Three motor leads, each 4 mm across and lying side by side, run down a robot's shin to a foot that swings 45° each way, and they must be guided just above the ankle so that the movement doesn't reach the wiring higher up. The place for this is a flat plastic pad, 26 mm along the leads and 48 mm across, with two pilot holes for 2.9 mm thread-forming screws 29 mm apart, one on each side of the leads. It should be possible to lay the leads in without unplugging them and to tie them down if they wander; the yearly need is four.

An arch that is open underneath can be set over leads already in place and then screwed down, so no plug has to pass through it. The three leads take about 12.4 mm side by side. The way is 19 mm wide and 10.5 mm high, which makes it easy to set over them and keeps their sideways movement below it.

The arch is 36 mm wide, 18 mm long and 13 mm high, with rounded outer edges. Two slits, 2.5 mm wide, cross its top and reach down into the side walls, so a narrow tie can be passed through to hold the leads.

The screws sit in recesses beside the way, on feet 3 mm thick. Their heads are then below the top, and 2 mm of wall is left between recess and leads.

ABS printing suits four a year. The clip is printed standing on end, so that the arch lies in the layers and leads that pull outward don't part them.

The part in build123d (millimetres):

```python
"""Cable clip. A slotted arch; cables run through it along x, or are tied to it through its slots."""

from build123d import *

M3_CLEAR = 3.4


def pairs(*points):
    return [(x, j * y) for x, y in points for j in (-1, 1)]


CENTRE = [(0, 0)]
CLIP_SCREWS, CLIP_FOOT, CLIP_L, CLIP_H, CLIP_SLIT, CLIP_SLIT_W = pairs((0, 14.5)), 3, 18, 13, 5, 2.5
CLIP_WAY, CLIP_RECESS = 9.5, 11.5  # from its middle: the side of the cables' way, and the back of a screw's recess


def rod(d, z0, z1, at=CENTRE, on=Plane.XY, mode=Mode.ADD):
    with Locations(*[on * Pos(x, y, (z0 + z1) / 2) for x, y in at]):
        Cylinder(d / 2, abs(z1 - z0), mode=mode)


def holes(d, z0, z1, at=CENTRE, on=Plane.XY):
    rod(d, z0, z1, at, on, Mode.SUBTRACT)


def block(xs, ys, zs, mode=Mode.ADD, at=CENTRE):
    with Locations(*[(sum(xs) / 2 + x, sum(ys) / 2 + y, sum(zs) / 2) for x, y in at]):
        Box(*(abs(b - a) for a, b in (xs, ys, zs)), mode=mode)


def pocket(xs, ys, zs, at=CENTRE):
    block(xs, ys, zs, Mode.SUBTRACT, at)


def outline(corners, radius=0):
    """A sketch through the corners (x, y) or (x, y, their own radius)."""
    if sum(a[0] * b[1] - b[0] * a[1] for a, b in zip(corners, corners[1:] + corners[:1])) < 0:
        corners = corners[::-1]
    with BuildSketch() as sketch:
        Polygon(*[c[:2] for c in corners], align=None)
        for c in corners:
            if r := (c[2] if len(c) > 2 else radius):
                fillet(sketch.vertices().sort_by_distance((c[0], c[1], 0))[0], r)
    return sketch.sketch


def prism(corners, z0, z1, radius=0, on=Plane.XY, mode=Mode.ADD):
    extrude(on.offset(z0) * outline(corners, radius), z1 - z0, dir=on.z_dir, mode=mode)


def window(corners, z0, z1, radius=2, on=Plane.XY):
    prism(corners, z0, z1, radius, on, Mode.SUBTRACT)


def slots(length, width, z0, z1, at, turn=0, on=Plane.XY, radius=None):
    with BuildSketch(on.offset(z0)) as sketch:
        with Locations(*at):
            if radius:
                RectangleRounded(length, width, radius, rotation=turn)
            else:
                SlotOverall(length, width, rotation=turn)
    extrude(sketch.sketch, z1 - z0, dir=on.z_dir, mode=Mode.SUBTRACT)


SIDE = Plane.YZ  # sketches in y and z, grows along x
FACE = Plane(origin=(0, 0, 0), x_dir=(1, 0, 0), z_dir=(0, -1, 0))  # sketches in x and z, grows along -y

l = CLIP_L / 2
with BuildPart() as clip:
    prism([(-18, 0), (18, 0), (18, CLIP_H, 5), (-18, CLIP_H, 5)], -l, l, on=SIDE)
    window([(-CLIP_WAY, 0, 0), (CLIP_WAY, 0, 0), (CLIP_WAY, 10.5), (-CLIP_WAY, 10.5)], -l, l, 3, SIDE)
    slots(14, CLIP_SLIT_W, -18, 18, [(-CLIP_SLIT, CLIP_H), (CLIP_SLIT, CLIP_H)], 90, FACE)
    holes(M3_CLEAR, 0, 15, CLIP_SCREWS)
    for j in (-1, 1):  # the recesses open into the slots
        pocket((-CLIP_SLIT, CLIP_SLIT), (j * CLIP_RECESS, j * 18), (CLIP_FOOT, CLIP_H))

result = clip.part
```
